A portrait touch display needs a frame bar along its top and another along its bottom; 400 bars a year. The display's case is 399 mm wide and 22.4 mm deep from the glass front. The glass stops 1.5 mm short of the case's edge, and the picture starts 38 mm in. In the case's end face are two M3 tapped holes, 120 mm either side of the middle and 12 mm behind the glass front. At both corners the bar meets upright frame bars that show 11.1 mm of front, stand 3 mm outside the case and are cut at 45 degrees. The bar must hide the glass edge and cover the case's side. The lower corners, 500 mm above the floor, stand out where visitors' legs may brush them.

An L section does both jobs, so I saw the bar from aluminium angle, 3 mm thick. Its front lip is 11.1 mm wide to match the uprights. It reaches 8.1 mm over the case and covers 6.6 mm of glass, well short of the picture. The other leg is 25.4 mm deep: the lip's 3 mm plus the case's full 22.4 mm.

The bar is sawn 405 mm long, the case plus 3 mm at each side, with 45 degree ends to meet the uprights. A router rounds the outer corners to 7 mm, because legs pass them; that takes off the mitres' points and leaves the bar 400.9 mm long. That alone would leave the edge between the bar's front and its outer face square, round the corners too, and that is what a leg meets. So the router also rounds this edge to 1 mm, from mitre to mitre, before the bar is coated. I ask the uprights' designer for the same 1 mm, or their edge stands out sharp at the mitres.

Two countersunk M3 screws hold it. Their heads are 1.9 mm deep, so they sink flush into the 3 mm leg and nothing catches clothing. 6063-T6 is the usual alloy for such angles and takes powder coat well.

The model, in CadQuery:

```python
"""Bezel end, drawn as the top bar: x = 0 is its middle, y = 0 its outer face and z = 0 its lip's front, 3 mm before the glass front."""

import cadquery as cq

CLEAR = {2: 2.4, 3: 3.4, 4: 4.5, 5: 5.5}  # clearance holes; holes at the thread's own size are tapped
SINK = 6.72  # countersink for ISO 10642 M3
SCREEN_W = 405
BEZEL_W, BEZEL_D, BEZEL_T, BEZEL_CORNER, BEZEL_EDGE = 11.112, 25.4, 3, 7, 1
BEZEL_END_SCREWS = (-120, 120)
BEZEL_SCREW_Z = -15

length = SCREEN_W
screws = BEZEL_END_SCREWS

outline = (
    cq.Workplane("XY")
    .box(length, 4 * BEZEL_W, BEZEL_D, centered=(True, False, False))
    .translate((0, -4 * BEZEL_W, -BEZEL_D))
    .edges("|Z")
    .fillet(BEZEL_CORNER)
)

# the space behind the lip
recess = (
    cq.Workplane("XY")
    .box(length, BEZEL_W, BEZEL_D, centered=(True, False, False))
    .translate((0, -BEZEL_T - BEZEL_W, -BEZEL_T - BEZEL_D))
)

# mitred at both ends
bar = (
    cq.Workplane("XY")
    .polyline([
        (-length / 2, 0),
        (length / 2, 0),
        (length / 2 - BEZEL_W, -BEZEL_W),
        (-length / 2 + BEZEL_W, -BEZEL_W),
    ])
    .close()
    .extrude(-BEZEL_D)
    .intersect(outline)
    .cut(recess)
)

# between front and outer face, round both corners: legs brush it
bar = bar.faces(">Z").edges(">Y or %CIRCLE").fillet(BEZEL_EDGE)

result = (
    bar.copyWorkplane(cq.Workplane("ZX"))
    .pushPoints([(BEZEL_SCREW_Z, x) for x in screws])
    .cskHole(CLEAR[3], SINK, 90)
)
```
